This gear slows the drive of a toy robot by 2.5 and turns its upright shaft. Heights are from the top of the shaft's flange.

- Shaft: 2 mm, with a knurl to 2.12 mm; the flange is 3.4 mm across. The gear must not slip or need measuring into place.
- Driving pinion: 16 teeth, module 0.5, 20 degrees, 14 mm from the shaft's axis, with teeth from −2.9 to +3.1 mm.
- Motor: its round shoulder comes within 10.6 mm of the axis at height 0, and within 10.9 mm at +0.45, falling away above.
- A fixed boss round the shaft begins at +3.95 mm.
- Torque: 30 mN m if the motor stalls; 150 rpm in use.
- Runs dry, indoors, in view.
- 100,000 a year.

A 2.5 reduction from 16 teeth gives 40 teeth, 21 mm over the tips. That nearly touches the motor. The hub therefore stands 0.45 mm below the teeth and rests on the flange: it lifts the teeth to where the motor's shoulder has fallen away, and the gap grows from 0.1 to about 0.36 mm.

Moulded acetal runs dry against the pinion. At stall the tooth force is 30 / 10 = 3 N, and the 2.4 mm wide teeth see about 3 / (2.4 × 0.5 × 0.39) = 6 MPa.

Strength isn't the limit, so the underside is hollowed to a 1.2 mm web, which keeps the walls even and the gear round. A collar on top lengthens the 1.96 mm press bore to 3.45 mm and still leaves 0.5 mm under the fixed boss. Pressing stops at the flange.

The model, in CadQuery:

```python
"""Large gear. z = 0 is the underside of its teeth, 0.45 mm above the top of the shaft's flange.
GEAR_Z, UPRIGHT_BOSS and GEAR_SEAT are heights above the table that the robot stands on."""

from math import acos, cos, degrees, pi, radians, sin, tan
import cadquery as cq

WALL = 1.2
LEAD_IN = 0.3
PRESS_BORE = 1.96  # pressed on a knurl whose crests stand to 2.12
FLANGE_L = 1
MODULE, PRESSURE_ANGLE, BACKLASH = 0.5, 20, 0.08
GEAR_TEETH, GEAR_Z, GEAR_T, GEAR_COLLAR = 40, 24.7, 2.4, 0.6
HUB_D = 4.2
UPRIGHT_BOSS = (17, 23.2)
GEAR_SEAT = UPRIGHT_BOSS[1] + 0.05 + FLANGE_L  # top of the upright shaft's flange


def polar(length, angle):
    return (length * cos(radians(angle)), length * sin(radians(angle)))


def level(z):
    return cq.Workplane("XY", origin=(0, 0, z))


def bore(d, z_mouth, z_end, lead=LEAD_IN):
    """The room of an upright hole, with a lead-in at its mouth."""
    way = 1 if z_end > z_mouth else -1
    return (
        cq.Workplane("XZ")
        .polyline([(0, z_mouth), (d / 2 + lead, z_mouth), (d / 2, z_mouth + way * lead), (d / 2, z_end), (0, z_end)])
        .close()
        .revolve(360, (0, 0, 0), (0, 1, 0))
    )


def spur(teeth):
    """An involute gear's outline, with a tooth on +x."""
    pitch = MODULE * teeth / 2
    base, root, tip = pitch * cos(radians(PRESSURE_ANGLE)), pitch - 1.25 * MODULE, pitch + MODULE
    roll = lambda r: tan(acos(base / r)) - acos(base / r)
    half = lambda r: degrees((pi * MODULE / 2 - BACKLASH) / (2 * pitch) + roll(pitch) - roll(r))
    middle = (base + tip) / 2
    step = 360 / teeth
    outline = cq.Workplane("XY").moveTo(*polar(root, -half(base)))
    for i in range(teeth):
        a = i * step
        outline = (
            outline.lineTo(*polar(base, a - half(base)))
            .threePointArc(polar(middle, a - half(middle)), polar(tip, a - half(tip)))
            .lineTo(*polar(tip, a + half(tip)))
            .threePointArc(polar(middle, a + half(middle)), polar(base, a + half(base)))
            .lineTo(*polar(root, a + half(base)))
            .threePointArc(polar(root, a + step / 2), polar(root, a + step - half(base)))
        )
    return outline.close()


gear = (
    spur(GEAR_TEETH)
    .extrude(GEAR_T)
    .cut(level(0).circle((MODULE * GEAR_TEETH - 4) / 2).extrude(GEAR_T - WALL))
    .union(level(GEAR_SEAT - GEAR_Z).circle(HUB_D / 2).extrude(GEAR_T - WALL - (GEAR_SEAT - GEAR_Z)))
    .union(level(GEAR_T).circle((HUB_D - 0.6) / 2).extrude(GEAR_COLLAR))
    .cut(bore(PRESS_BORE, GEAR_SEAT - GEAR_Z, GEAR_T + GEAR_COLLAR))
)

result = gear
```
